The robot's head on our toy car needs an ear on each side: a coloured cap that looks technical and breaks up the plain flank. That is 200,000 a year, and there is money for one shape of mould only.

The flank is flat, with a 1.5 mm wall. Measured from the ear's centre, the flat runs 17 mm down, 21 mm up, 25 mm toward the face and 17 mm toward the back. Two through holes of 2.35 mm lie level with the centre, 5 mm before and behind it. The cap is cemented on from outside, and its back must sit tight on the flank. It carries no load beyond knocks and children's fingers.

One mould for both sides means the same piece must fit left and right. The two pegs lie on the centre line, 5 mm either way, so the ear can be used on either flank. The price is that its slanted outline leans forward on one side and back on the other.

It is an ABS moulding, 28.5 x 27.5 mm and 4 mm high, within the flat on both flanks. The edge rises in two steps, and a sunk field 0.9 mm deep carries a raised pad with two louvres. Small notches break the upper and the lower edge. All of this draws straight out of the mould.

From behind the cap is cored 1.8 mm deep, which leaves a 1.3 mm skin under the field. The raised pad is still 2.2 mm thick, and the solid pegs right behind it measure 2.2 mm at the root, so slight sinks can show on its face over them. The mould needs a fine spark-eroded texture on the pad to hide them. The pegs are 2.1 mm at the tip and reach 2.3 mm past the back. They stand 0.8 mm through the wall, where cement can grip them.

CAD program (CadQuery, mm):

```python
"""Ear. One piece serves both sides."""

import math
import cadquery as cq


def tan(angle):
    return math.tan(math.radians(angle))


WALL = 1.5
DRAFT, CORE_DRAFT = 1.0, 0.6
PEG_D = 2.2
EAR_H = 4
EAR_PEG_X = 5
EAR = [(10.5, 14), (-9.5, 14), (-15, 0.5), (-15, -10.5), (-12, -13.5), (7, -13.5), (13.5, 0), (13.5, 11)]


def outline(points, z=0.0, inset=0.0):
    """A closed outline of straight lines, set in all round by inset."""
    wire = cq.Workplane("XY", origin=(0, 0, z)).polyline(points).close()
    if inset:
        wire = wire.offset2D(-inset, "intersection")
    return wire.val()


def block(z0, z1, inset0, inset1):
    """The ear's outline lofted from z0 to z1, with its inset at each end."""
    return cq.Solid.makeLoft([outline(EAR, z0, inset0), outline(EAR, z1, inset1)], True)


def posts(places, d, root, tip, draft=CORE_DRAFT):
    """Round bosses down along z: d across at the tip, wider toward the root by their draft."""
    length = root - tip
    post = cq.Solid.makeCone(d / 2, d / 2 + length * tan(draft), length)
    return (
        cq.Workplane("XY", origin=(0, 0, tip))
        .pushPoints(places)
        .eachpoint(lambda loc: post.moved(loc), True)
    )


step, field = EAR_H / 2, EAR_H - 0.9
ear = (
    cq.Workplane(obj=block(0, step, 0, 0.3))
    .union(block(step, EAR_H, 0.9, 1.7))
    .cut(block(field, EAR_H, 4.6, 4.3))
)

# Louvred pad in the sunk field, and the notches in the upper and the lower edge
ear = ear.union(
    cq.Workplane("XY", origin=(0, 0, field))
    .polyline([(6.4, 5.2), (-3, 5.2), (-6.4, -0.6), (-6.4, -5.2), (3, -5.2), (6.4, 0.6)])
    .close()
    .extrude(EAR_H - field)
)
ear = ear.cut(
    cq.Workplane("XY", origin=(0, 0, EAR_H))
    .pushPoints([(0.2, -1.9), (-0.2, 1.9)])
    .rect(7, 1.3)
    .extrude(field - EAR_H + 0.2)
)
spread = 2 * EAR_H * tan(DRAFT)
for x, y, width, length in ((3.5, EAR[0][1], 2.4, 2.4), (-2.5, EAR[4][1], 4, 1.6)):
    ear = ear.cut(
        cq.Workplane("XY", origin=(x, y, 0))
        .rect(width, length)
        .workplane(offset=EAR_H)
        .rect(width + spread, length + spread)
        .loft(ruled=True)
    )

# Cored from behind, with two pegs
ear = ear.cut(block(0, field - 1.3, 2.4, 2.7))
ear = ear.union(posts([(-EAR_PEG_X, 0), (EAR_PEG_X, 0)], PEG_D - 0.1, field - 1, -WALL - 0.8))

result = ear
```
